- Carries the tilt drive of a robot's wrist from a bevel gear to a belt pulley, inside a hollow shaft that turns at its own speed.
- Positions along the axis, from the crossing point of the gears:
  - bevel gear of a 1:1 pair, 18 to 31.2 mm, mean pitch radius 19.3
  - thrust bearing, 31.2 to 37
  - needle bearing for a 15 mm shaft, 37.5 to 49.5
  - lip seal, 111 to 114
  - second thrust bearing, 115 to 120.8
  - pulley, 120.8 to 137.8, pitch radius 56
  - ball bearing 15 × 28 × 7, 140 to 147
- The needles run straight on the shaft.
- Both hubs are pressed on, with 5 mm keys behind them.
- 27 N m peak, 3,000 rpm, reversing.
- 400 a year.

Everything on this shaft has a 15 mm bore, so it stays one plain cylinder: 15.01 mm across and 130 mm long, from 17 to 147 mm. Without steps it can be ground in one pass, and gear and pulley, pressed on from either end, trap the thrust bearings between them.

Because the needles have no inner ring, the surface must be as hard as a bearing race. I take bright 100Cr6 stock, turn the ends, mill the keyseats, then induction-harden and grind.

The keyseats are 3 mm deep, 12 mm long under the gear and 16 mm under the pulley. Counting only the 12 mm round core left beneath them, the peak torque gives 16 × 27,000 / (π × 12³) = 80 MPa. The belt pulls with 27 / 0.056 = 480 N plus its tension, but the pulley sits between two bearings, close to the outer one, so its bending stays small.

The bevel gear overhangs, and bends the shaft more. Its teeth push with 27 / 0.0193 = 1,400 N, 19.3 mm from the crossing point and so 24.2 mm from the middle of the needle bearing. That is 34 N m, or 32 × 34,000 / (π × 15³) = 103 MPa in the full section there. At the inner end of the gear's keyseat the lever is 11.2 mm, and the 12 mm core takes 32 × 15,700 / (π × 12³) = 93 MPa. With the 80 MPa of torsion that makes √(93² + 3 × 80²) = 167 MPa, less than half of what even unhardened 100Cr6 yields at.

The shaft turns under this push, so the bending reverses with every turn, and fatigue sets the limit. Reckoned on the full 15 mm section, the end of the gear's keyseat sees 47 MPa of bending and 41 MPa of torsion. The notch of a milled keyseat raises them about 2.1 and 3 times, to √(99² + 3 × 123²) = 235 MPa. Unhardened 100Cr6 of 700 MPa tensile strength, with a milled surface, bears about 0.5 × 0.8 × 700 = 280 MPa without end, so the shaft would last even if it always ran at peak torque.

The model, in FreeCAD:

```python
"""Cross shaft."""

import FreeCAD as App
import Part
from FreeCAD import Vector

LEAD = 0.5
SEAT = 0.01

SHAFT_D, SHAFT_FROM, SHAFT_TO = 15, 17, 147
KEY = 5
SHORT_KEY = 12
LONG_KEY = 16
KEYSEAT = 3


def keyseat(d, z, length):
    run = (length - KEY) / 2
    x, r = d / 2 - KEYSEAT, KEY / 2
    low, high = z - run, z + run
    rim = Part.Wire([
        Part.LineSegment(Vector(x, r, low), Vector(x, r, high)).toShape(),
        Part.Arc(Vector(x, r, high), Vector(x, 0, high + r), Vector(x, -r, high)).toShape(),
        Part.LineSegment(Vector(x, -r, high), Vector(x, -r, low)).toShape(),
        Part.Arc(Vector(x, -r, low), Vector(x, 0, low - r), Vector(x, r, low)).toShape(),
    ])
    return Part.Face(rim).extrude(Vector(KEYSEAT + 0.5, 0, 0))


KEYS = ((24.5, SHORT_KEY), (129, LONG_KEY))  # middle and length

shaft = Part.makeCylinder((SHAFT_D + SEAT) / 2, SHAFT_TO - SHAFT_FROM, Vector(0, 0, SHAFT_FROM))
shaft = shaft.makeChamfer(LEAD, [e for e in shaft.Edges if isinstance(e.Curve, Part.Circle)])
shaft = shaft.cut([keyseat(SHAFT_D, *seat_at) for seat_at in KEYS])

result = shaft
Part.show(result)
```
